The column clamp of a chromatography machine is a steel carriage that a hand lifts along two upright guide rods against springs, and something must end that lift after 280 mm, before the springs close up. Taking the underside of the 2 mm sheet roof as datum, the carriage's flat top rests 418 mm below it; a 5.5 mm hole for an M5 screw goes through the roof midway between the guide rods, whose 12 mm springs stand 25.5 mm to either side. Allow for the whole 60 N of a hand pushing up, in solvent vapour, and for 1,000 machines a year with one stop each.

The length follows from the travel: 418 - 280 = 138 mm, hung from the roof so that the carriage's top runs up against its end.

I use 8 mm bright bar in 303 stainless steel. It bears the vapour and cuts freely, and its drawn surface needs no turning. The work is sawing, facing and one M5 thread, 10 mm deep, in the upper end; the bar is then passivated.

The diameter comes from the roof, not from strength. Round the 5.5 mm hole an 8 mm rod has a ring 1.25 mm wide to bear on the sheet, where a 6 mm rod would have only 0.25 mm. It also stands 15.5 mm clear of each spring. At the threaded end 30.6 mm² of steel remain, so 60 N gives only 2 N/mm².

The model, in OpenSCAD:

```openscad
// Stop rod.

$fn = 96;

T = 2;
PITCH = 0.8;  // M5
VALVE_Z = 162;
LIFT = 280;
CARRIAGE_H = 60;
GUIDE_D = 8;
ROOF_Z = 612;
SPRING_L = ROOF_Z - T - VALVE_Z - CARRIAGE_H / 2;
eps = 0.01;

module drill(d, depth, point = false) {
    tip = point ? d / 2 / tan(70) : 0;
    rotate_extrude()
        polygon([[0, eps], [0, -depth - tip], [d / 2, -depth], [d / 2, eps]]);
}

// A blind thread over its pilot hole.
module tap(d, pitch, depth) {
    drill(d, depth);
    drill(d - pitch, depth + 3 * pitch, point = true);
}

difference() {
    translate([0, 0, LIFT - SPRING_L])
        cylinder(d = GUIDE_D, h = SPRING_L - LIFT);
    tap(5, PITCH, 10);
}
```
